A push button moves straight in; the catch on a drive tray's lever must be released sideways. This part links the two and holds the lever shut.

Datum: its pivot, a 2 mm upright pin, at mid-height; x right, y rearward, in mm.

- Shelves above and below at z ±4.6; walls behind at y 2.6 and to the right at x 2.7. The right wall has an opening 6.5 high.
- Catch: a bar with its front face at y −7.15 and its outer face at x 0.9. In front of it is a window 7.6 high and 3 deep. The bar arrives from the front and must push its own way past.
- Button: a slot 2.9 wide and 6.8 high, at x 6.65 to 8.35, centred on y −3.3. It moves 2.3 rearward, and a spring returns it.

A pull on the lever puts 100 N, forward, on this part. It must not let go under that pull. V-0 material, 5 to 60 °C, 200,000 pieces a year.

Turning an inward push into a sideways release suits a bell crank. One arm ends in a 2.6 mm knob in the button's slot, 7.9 mm from the pin, so 2.3 mm of travel turns it 17°. The other arm carries the hook, which moves about 2.2 mm sideways.

The hook overlaps the catch by 1.2 mm and clears it by about 0.8 mm after the slot's play. Its holding face is square to the line to the pin, so the pull has almost no turning effect. A ramp on its front lets the arriving catch push it aside.

With 100 N acting 2 mm off its middle, the 2.3 × 6 mm arm sees 46 MPa. The 0.5 mm root radius raises that to roughly twice as much, which needs a test. The arm's inner face carries the same 46 MPa to the hub, where a plain joint, at y −2.1, would leave a sharp corner with no radius that can crack first. A small web fills that corner and gives it a 0.5 mm radius too, so the test must cover both ends of the arm. I choose PA6-GF30 V0 for its strength and toughness.

The hub is 8.8 mm high against the arms' 6 mm, which steadies the latch between the shelves. The mould parts at mid-height, and both halves draft away from it.

The part in CadQuery (millimetres):

```python
"""Latch. A bell crank: the button carries its knob, and its hook holds the lever."""

import cadquery as cq

HEIGHT = 26.6
DRAFT = 0.5
CORNER_R = 0.5
LATCH_PIN_D = 2
RUN = 0.2  # play of moulded pieces on their pins
LATCH_H, LATCH_HUB_D, LATCH_HUB_H = 6, 4.8, 8.8
HOOK_X, HOOK_Y, HOOK_L, ARM_X = -0.3, -7.2, 2.4, (1.2, 3.5)
KNOB, KNOB_D = (7.2, -3.3), 2.6

nose_y = HOOK_Y - HOOK_L
stem_l = KNOB[0] - ARM_X[0] - 1
outline = (
    cq.Sketch()
    .polygon([
        # a web just inside the hub's edge, so that the arm's corner there is rounded too
        (ARM_X[0], 1.8), (-0.2, 0.05 - LATCH_HUB_D / 2), (ARM_X[0], 0.05 - LATCH_HUB_D / 2),
        (ARM_X[0], HOOK_Y), (HOOK_X, HOOK_Y), (HOOK_X, HOOK_Y - 0.4), (ARM_X[0] + 0.2, nose_y), (ARM_X[1] - 0.9, nose_y),
        (ARM_X[1], nose_y + 1.2), (ARM_X[1], -0.8), (ARM_X[0], 1.8),
    ])
    .push([(KNOB[0] - stem_l / 2, KNOB[1])])
    .rect(stem_l, 1.6)
    .reset()
    .push([KNOB])
    .circle(KNOB_D / 2)
    .reset()
    .clean()
    .vertices(cq.selectors.BoxSelector((0, HOOK_Y - 0.1, -1), (KNOB[0], -2, 1)))
    .fillet(CORNER_R)
    .reset()
)

hub = cq.Workplane(obj=cq.Solid.makeCone(LATCH_HUB_D / 2, LATCH_HUB_D / 2 - 0.06, LATCH_HUB_H / 2))

latch = (
    cq.Workplane("XY")
    .placeSketch(outline)
    .extrude(LATCH_H / 2, taper=DRAFT)
    .union(hub)
    .mirror("XY", union=True)
    .cut(cq.Workplane("XY").cylinder(HEIGHT, (LATCH_PIN_D + RUN) / 2))
)

result = latch
```
